- Joins a front and a rear wheel axle by chain, at equal speed; the same piece on both axles. 240 a year.
- Datum: the axle's line, and the outboard end of the sprocket's place, which is 10 long.
- Axle: 11.97, with a 4 x 4 key whose top is 7.5 from the axle's line; 6 mm of its straight sides lie in this place.
- Chain: 05B, pitch 8, rollers 5, 3 between the inner plates, plates 7.1 high. Its middle runs 1.35 from the datum end. The chain may come in up to 0.95 off line.
- Pitch radius: about 18, to clear the hull's floor.
- Torque: 8 N m at worst, when one wheel jams.
- Outboard it meets a sleeve 16 across, inboard a circlip or shim.
- Sealed hull, light grease.

With a pitch of 8 mm, 14 teeth give a pitch radius of 17.98 mm. At 8 N m the chain pulls 445 N.

Key and chain decide the material. The key pushes with 8 N m / 6 mm = 1,330 N on 1.85 x 6 mm of keyway side, or 120 MPa. Steel C45 bears that, and wears more slowly under a steel chain than aluminium. The blank is turned, the teeth are milled and the keyway is broached.

The teeth are 2.7 mm wide, for the 3 mm between the chain's plates, and lie flush with the outboard end, which puts them on the chain's line. Each side is relieved by 0.8 mm over the outer 3 mm, so that a chain 0.95 mm off line still finds its way on.

The boss is 24 mm across. It passes 2 mm under the chain's plates and leaves 3.9 mm of steel at the keyway's corners.

CAD program (build123d, mm):

```python
"""Sprocket. z runs outboard along the axle's line from the inboard end; the brief's datum end is at z = 10."""

from math import cos, pi, radians, sin
from build123d import *

LEAD_IN = 0.4
AXLE_D = 12
KEYWAY_W = 4.06
KEYWAY_TO = 7.8
CHAIN_PITCH = 8
ROLLER_D = 5
SPROCKET_TEETH = 14
SPROCKET_L = 10
TOOTH_W = 2.7
SPROCKET_D = 39
TOOTH_RELIEF = (0.8, 3)  # ISO 606 side relief, which leads the chain's inner plates on to the teeth: width, height
SPROCKET_R = CHAIN_PITCH / 2 / sin(pi / SPROCKET_TEETH)
FLANGE_ROOT = 0.6


def turned(*points, root=None, mode=Mode.ADD):
    """Revolves (radius, z) points about z; root: the corner under a flange, which is rounded."""
    with BuildSketch(Plane.XZ, mode=Mode.PRIVATE) as half:
        Polygon(*points, align=None)
        if root:
            fillet(half.vertices().sort_by_distance(root)[0], FLANGE_ROOT)
    revolve(half.sketch, Axis.Z, mode=mode)


def keyway(z0, z1):
    with Locations((KEYWAY_TO / 2, 0, (z0 + z1) / 2)):
        Box(KEYWAY_TO, KEYWAY_W, z1 - z0, mode=Mode.SUBTRACT)


teeth_z = SPROCKET_L - TOOTH_W
seat_r = ROLLER_D / 2 + 0.06
tip, (relief_w, relief_h) = SPROCKET_D / 2, TOOTH_RELIEF
with BuildPart() as sprocket:
    turned((AXLE_D / 2, 0), (11.5, 0), (12, 0.5), (12, teeth_z), (tip - relief_h, teeth_z), (tip, teeth_z + relief_w), (tip, SPROCKET_L - relief_w), (tip - relief_h, SPROCKET_L),
           (AXLE_D / 2 + LEAD_IN, SPROCKET_L), (AXLE_D / 2, SPROCKET_L - LEAD_IN))
    with BuildSketch(Plane.XY.offset(teeth_z)):
        with PolarLocations(SPROCKET_R, SPROCKET_TEETH):
            Circle(seat_r)
            flank = radians(32)
            Polygon(*[(-seat_r * sin(flank) + run * cos(flank), s * (seat_r * cos(flank) + run * sin(flank))) for s, run in ((-1, 0), (-1, 5), (1, 5), (1, 0))], align=None)
    extrude(amount=TOOTH_W, mode=Mode.SUBTRACT)
    keyway(0, SPROCKET_L)

result = sprocket.part
```
